- Couples a switch shaft to a plug-in handle through a cabinet wall. Datum: the shaft's collar face; distances outward.
- Shaft end: 22.7 mm round, 0 to 14 mm, with four flutes of 6.9 mm radius centred 15 mm from the axis.
- Handle tang: 21 x 6 mm, from 43 to 58 mm, lying at 45 degrees to the cross arms between those flutes.
- A plastic catch must be held between them for good: a base 22.7 mm across from 25.9 to 30.6 mm, two ears 6.5 mm wide in the tang's plane to 41.5 mm, and a springy jaw 7.5 mm wide beside the tang to 57 mm.
- It turns in a 27.6 mm hole; a fixed disc lies at 59.5 mm.
- Torque up to 23 Nm. Dry cabinet; 50,000 a year.

The sleeve needs a different socket at each end and a catch shut in the middle. Machining that from bar would take two broached ends and a separate retainer. Instead I saw soft DC01 tube, 27 x 2 mm, and press flutes into it over mandrels with the catch already inside.

Three flutes at the shaft end match the shaft's own, with 0.15 mm of play. Four at the other end are turned by 45 degrees and centred 14 mm from the axis. Their 6.75 mm inner radius passes 3.15 mm from the tang's middle, so they hold its 6 mm thickness. They form a cross: the tang uses one pair of arms, the catch's jaw lies in the other.

The two sets of flutes end about 5 mm apart at the bore, just outside the catch's base, and trap it. The bends beside the flutes are tight: 1 mm inside, half the tube's wall. That is about the least that soft DC01 is usually given, so the first pressings must be looked over for cracks there. At 59 mm long, the sleeve keeps 0.5 mm of float before the disc.

With four flutes alike at the shaft end, the sleeve would also slide onto the shaft a quarter turn wrong. The handle could then show off, and come out, with the switch on. So I leave one of the four out, and ask the shaft's designer to fill its match to the full 22.7 mm round, from 0 to 14 mm. It is the flute 45 degrees anticlockwise from the handle's lever, seen from outside the cabinet. The sleeve then goes on one way only; until that flute is filled, it can still go on wrong. At 23 Nm the other three bear about 770 N each, some 10 mm from the axis, a third more than four would. The catch's jaw decides which arms take the tang, and the catch too fits between its flutes in four ways. So the mandrel takes it one way only, with the jaw in line with the missing flute.

CAD program (build123d, mm):

```python
"""Sleeve. The origin is its middle, 29.5 mm outward from the shaft's collar face; z runs outward, to the handle."""

from build123d import *

PLAY = 0.15  # a side, at seats
SLEEVE_D, SLEEVE_WALL, SLEEVE_L = 27, 2, 59
SLEEVE_BORE = SLEEVE_D - 2 * SLEEVE_WALL
FLUTE_R, FLUTE_IN, FLUTE_BLEND, LOBE_R = 5, 6.75, 2.75, 0.85  # a flute's radius outside and inside; its blends
SHAFT_FLUTE_AT, SHAFT_FLUTE_L = 15, 20
TANG_FLUTE_AT, TANG_FLUTE_L = 14, 22
TANG_TURN = 45


def fluted(d, flute_r, blend):
    """The sleeve's outside or its bore: a round with three flutes from the shaft's end and four from the tang's."""
    with BuildPart() as body:
        Cylinder(d / 2, SLEEVE_L, rotation=(0, 0, 10))
        # At the shaft's end the flute at 135 degrees, in line with the catch's jaw, is left out: once its match on the shaft is filled, the sleeve goes on one way only
        for end, flute_at, flute_l, turn, count in ((-1, SHAFT_FLUTE_AT, SHAFT_FLUTE_L, 180, 3), (1, TANG_FLUTE_AT, TANG_FLUTE_L, TANG_TURN, 4)):
            with BuildPart(mode=Mode.PRIVATE) as flute:
                with BuildSketch(Plane.XZ):
                    SlotCenterToCenter(2 * flute_l, 2 * flute_r, rotation=90)
                    split(bisect_by=Plane.YZ)
                revolve(axis=Axis.Z)
            with Locations((0, 0, end * SLEEVE_L / 2)), PolarLocations(flute_at, count, 45 + turn, 90 * count):
                add(flute, mode=Mode.SUBTRACT)
        skin = body.faces().sort_by(SortBy.AREA)[-1]
        fillet([e for e in skin.edges() if abs(e.center().Z) < SLEEVE_L / 2 - 1 and any(e in f.edges() for f in body.faces() if f != skin)], blend)
    return body.part


with BuildPart() as sleeve:
    add(fluted(SLEEVE_D, FLUTE_R, FLUTE_BLEND))
    add(fluted(SLEEVE_BORE, FLUTE_IN, LOBE_R + PLAY), mode=Mode.SUBTRACT)

result = sleeve.part
```
